Levelling a welding table means turning a screw foot in each leg. This part is the thread in the leg, 1,200 a year.

- The foot's spindle has an M24 x 3 thread and enters from below.
- The leg ends in a steel plate 80 mm square and 10 mm thick, which may be bored to suit. Above it is a tube, 72 mm square inside, open for 600 mm.
- The foot's disc, 115 mm across, lies 42 mm below this plate at the nominal setting. It must be able to come at least 35 mm closer, and should then stop against something solid.
- Load: 5.8 kN upward from the spindle, with up to 150 Nm of bending.
- The thread must run freely after everything is joined.

The push is upward, so the nut goes through the plate from below and bears on it with a collar. The weld then has only the bending to resist. The collar is 45 mm across on a 36 mm body, which gives 5,800 / 527 = 11 N/mm² round a 36.8 mm hole. It is 4 mm thick, so the disc can rise 38 mm before it meets the collar, which serves as the stop.

The body stands 26 mm above the collar, and the thread runs through both: 30 mm, or 1.25 diameters, to steady the spindle against bending. A 26 mm countersunk mouth leads the spindle in from below.

It is turned from S355 bar because that welds well. The hole is drilled to size and tapped only after the nut is welded into the plate, since shrinkage would pinch a finished thread.

The part in FreeCAD (millimetres):

```python
"""Foot nut."""

import FreeCAD as App
import Part
from FreeCAD import Vector

SPINDLE_D = 24
NUT_D, NUT_H = 36, 26
COLLAR_D, COLLAR_T = 45, 4  # under the end plate, so that the leg bears on it and not on the weld
NUT_MOUTH = 26

bottom = Vector(0, 0, -COLLAR_T)

nut = Part.makeCylinder(NUT_D / 2, NUT_H)
collar = Part.makeCylinder(COLLAR_D / 2, COLLAR_T, bottom)
nut = nut.fuse(collar).removeSplitter()

# 90 degree countersink: as deep as the radius shrinks
bore = Part.makeCylinder(SPINDLE_D / 2, COLLAR_T + NUT_H, bottom)
mouth = Part.makeCone(NUT_MOUTH / 2, SPINDLE_D / 2, (NUT_MOUTH - SPINDLE_D) / 2, bottom)
nut = nut.cut(bore).cut(mouth)

result = nut
Part.show(result)
```
